A hinge of a balancing arm needs its pin. The link's end is a steel boss 156 mm long with a 25 mm bore. Against each end face of the boss sits the inner ring of a roller bearing, 25 mm bore and 23 mm wide. Outside each ring comes a cap 6 mm thick, held by a countersunk M8 × 20 screw on the hinge's axis. The caps must clamp rings and boss into one stack.

Each bearing carries up to 8 kN across the pin. The hinge swings through 58 degrees, all day in two shifts, and the bearings are sealed. A fitter must be able to push the pin in and out by hand at the machine.

Boss and two rings make a stack of 202 mm. The pin is 201 mm long, half a millimetre short at each end, so the caps press on the rings and not on the pin.

I take hardened shaft steel, turn and tap the ends, and grind the diameter to 24.96 mm. That leaves 0.04 mm of play in a 25 mm bore, enough to slide it in by hand. The clamped stack keeps the rings from creeping on it, and the hard surface stands repeated fitting.

Bending is small because each bearing's middle is only 11.5 mm from the boss: 8,000 × 11.5 / 1,526 = 60 MPa. The M8 threads are 17 mm deep, more than the 13.5 mm that the screws reach. Their core holes end just outside the boss's end faces, so the pin is solid where it bends most. A 1 mm chamfer at both ends leads it through the rings.

The part in build123d (millimetres):

```python
"""Upper pin."""

from functools import cache
from build123d import *

G_HALF = 20.955
G_HALF_CORE = 19
PITCH = {4: 0.7, 5: 0.8, 6: 1, 8: 1.25, 10: 1.5, 12: 1.75, 16: 2, 20: 2.5}
POST_W = 250
PLATE_T = 20
PIN_D, PIN_PLAY, PIVOT_BEARING = 25, 0.04, (25, 52, 23)  # BS2-2205-2RS: self-aligning to 0.5 degrees, so that the weldments need no line boring
BEARING_W = PIVOT_BEARING[2]
SPIGOT_L = 22
RING_Y, SIDE_Y = 105, 100  # inner faces of the lower link's bearing rings; outer faces of the elbow's sides
HEAD_SPAN, LOWER_SPAN, UPPER_SPAN = (2 * (y - SPIGOT_L) for y in (POST_W / 2 + PLATE_T, RING_Y + PLATE_T, SIDE_Y))  # between the bearings of a pivot
DOWNWARD = (Align.CENTER, Align.CENTER, Align.MAX)
FLIP = Rot(180, 0, 0)


def half_section(*steps):
    """The section of a turned piece, from corners (diameter, z) or (diameter, z, chamfer)."""
    spots, outline = [Vector(s[0] / 2, s[1]) for s in steps], []
    for k, step in enumerate(steps):
        here, beside = spots[k], (spots[k - 1], spots[(k + 1) % len(steps)])
        outline += [here + (other - here).normalized() * step[2] for other in beside] if len(step) > 2 else [here]
    with BuildSketch(Plane.XZ) as sketch:
        Polygon(*outline, align=None)
    return sketch.sketch


def sink(places, d, depth):
    with Locations(*places):
        Cylinder(d / 2, depth, align=DOWNWARD, mode=Mode.SUBTRACT)


def tapped(places, d, depth, pitch=None):
    """Blind tapped holes, drilled three pitches deeper than their thread."""
    pitch = pitch or PITCH[d]
    sink(places, d, depth)
    sink(places, core_drill(d, pitch), depth + 3 * pitch)


def core_drill(d, pitch):
    return G_HALF_CORE if d == G_HALF else round(d - pitch + 0.01, 1)


def pin(clamped):
    """A little shorter than the stack that its caps clamp."""
    end = clamped / 2 - 0.5
    with BuildPart() as p:
        revolve(half_section((0, -end), (PIN_D - PIN_PLAY, -end, 1), (PIN_D - PIN_PLAY, end, 1), (0, end)))
        tapped([Pos(0, 0, end), Pos(0, 0, -end) * FLIP], 8, 17)
    return p.part


@cache
def make_upper_pin():
    return pin(UPPER_SPAN + 2 * BEARING_W)


result = make_upper_pin()
```
